- Two of these beams carry the rotor gearbox of an unmanned helicopter across its welded steel frame. One design serves both places.
- Datum: the gearbox's flat underside, at the frame's centre plane.
- Frame tubes: 25.4 mm square, inner faces 474.6 mm apart, centres 29 mm below the datum.
- Gearbox: two M8 screws from below, 53.6 mm each side of centre.
- Belt carrier, under the rear beam: two M10 screws from above, 110 mm each side.
- Control bracket, on the front beam's side: two M6 bolts, 30 and 70 mm to the right, 50.8 mm down.
- Load: up to 14.6 kN upward on one beam, at 3.5 g with the rotors tilted, through the M8 screws.
- The mast rocks on these beams: no more than 0.5 mm of bending at that load.
- 60 a year.

Stiffness decides here more than strength. A rectangular tube 101.6 mm deep, 25.4 wide and 1.6 thick bends by about 0.4 mm under 14.6 kN. At half the depth it would bend by more than 1.8 mm.

The highest stress lies at the M8 holes, where 12.9 mm is missing from the top and bottom walls: 7,300 x 184 / 6,750 = 199 MPa, well within S355.

The beam is sawn square to 474.6 mm, so that it fits between the frame tubes and can be welded to their sides. The screws cross a hollow section and would crush it. I therefore drill the holes larger, at 12.9, 16 and 9.7 mm, for sleeves that are welded in. Both beams get all the holes, so the shop keeps one part that fits either place.

The model, in FreeCAD:

```python
"""Gearbox beam. The origin is its middle, 50.8 mm below the gearbox's underside; z is up, and +x is the helicopter's right, whatever the direction names below say."""

import math
import FreeCAD as App
import Part
from FreeCAD import Vector

LEFT, DOWN = Vector(0, -1, 0), Vector(0, 0, -1)


def sin(angle):
    return math.sin(math.radians(angle))


COVER_SCREW_R = 140
BEAM_SCREW_Y = COVER_SCREW_R * sin(22.5)
YOKE_Y = 110
SERVO_HORN = 50
TUBE = 25.4
WALL = 1.6
FRAME_Y = 250
SPAN = 2 * FRAME_Y - TUBE
BEAM_HIGH = 101.6  # on these beams, with a diagonal across the bay under them, the mast nods at 10 to 12 Hz, between once and twice a turn
YAW_BRACKET_Y = (SERVO_HORN - 20, SERVO_HORN + 20)
SLEEVE_HOLES = {6: 9.7, 8: 12.9, 10: 16}


def upright_holes(xs, bolt, high=TUBE):
    return [Part.makeCylinder(SLEEVE_HOLES[bolt] / 2, high + 1, Vector(x, 0, high / 2 + 0.5), DOWN) for x in xs]


def level_holes(xs, bolt, wide=TUBE):
    return [Part.makeCylinder(SLEEVE_HOLES[bolt] / 2, wide + 1, Vector(x, wide / 2 + 0.5, 0), LEFT) for x in xs]


def rounded_bar(length, wide, high, radius):
    """A solid bar along x about its middle, with its long edges rounded."""
    box = Part.makeBox(length, wide, high, Vector(-length / 2, -wide / 2, -high / 2))
    long_edges = [e for e in box.Edges if e.BoundBox.XLength > length / 2]
    return box.makeFillet(radius, long_edges)


outside = rounded_bar(SPAN, TUBE, BEAM_HIGH, 1.5 * WALL)
inside = rounded_bar(SPAN + 2, TUBE - 2 * WALL, BEAM_HIGH - 2 * WALL, 0.5 * WALL)
tube = outside.cut(inside)

holes = [
    *upright_holes((-BEAM_SCREW_Y, BEAM_SCREW_Y), 8, BEAM_HIGH),
    *upright_holes((-YOKE_Y, YOKE_Y), 10, BEAM_HIGH),
    *level_holes(YAW_BRACKET_Y, 6),
]
for hole in holes:
    tube = tube.cut(hole)

result = tube
Part.show(result)
```
